The links of a rover's plastic track need a hinge pin.

The track is 40 mm wide. One link holds the pin in six knuckles bored 1.55 mm, +0.06/-0.03, the outermost 4 mm wide. The next link swings on it in five knuckles bored 1.75 mm. All are acetal.

The pin goes in from the outside of the track. It must slide most of the way by hand, stay put in use, and come out again with pliers or a punch when a link is changed. It may stand out by 1 mm at most on the outer edge, and not at all on the inner one. The track pulls with 21 N at most. Conditions are dry and gritty, and we use 192,000 a year.

A pin that gripped along its whole length would have to be forced through 40 mm of plastic. This one grips only at the end.

The shank is 1.5 mm, which passes even the narrowest bore of 1.52 mm. Under the head a 3 mm band is knurled to 1.65 mm, +0.04/0. In the outermost knuckle it is 0.04 mm tight at worst and 0.17 mm at most, so it always has some grip. The force to push it in or out, some 80 N, is an estimate to be tested.

The pin is headed from C10C wire, quick and without waste at this number. The head is 2.4 mm across and 0.5 mm high, and stops the pin at the right depth. Its 39.5 mm length ends 0.5 mm inside the track's far edge. Even on a single section, 21 N shears it with only 12 MPa. The tip has a 0.3 mm chamfer.

The part in CadQuery (millimetres):

```python
"""Track pin. It slides through the link; only the raised knurl under its head grips, in the outer knuckle."""

import cadquery as cq

EDGE = 0.3  # lead-in chamfers
PIN_D, PIN_L, PIN_HEAD_D, PIN_HEAD_H = 1.5, 39.5, 2.4, 0.5
PIN_KNURL_D, PIN_KNURL = 1.65, 3  # the pin grips by this band alone, whose ridges bite into the knuckle
PIN_LEAD = 0.2

pin = (
    cq.Workplane("XZ")
    .polyline([
        (0, -PIN_L),
        (PIN_D / 2 - EDGE, -PIN_L),
        (PIN_D / 2, -PIN_L + EDGE),
        (PIN_D / 2, -PIN_KNURL - PIN_LEAD),
        (PIN_KNURL_D / 2, -PIN_KNURL),
        (PIN_KNURL_D / 2, 0),
        (PIN_HEAD_D / 2, 0),
        (PIN_HEAD_D / 2, PIN_HEAD_H),
        (0, PIN_HEAD_H),
    ])
    .close()
    .revolve(360, (0, 0, 0), (0, 1, 0))
)

result = pin
```
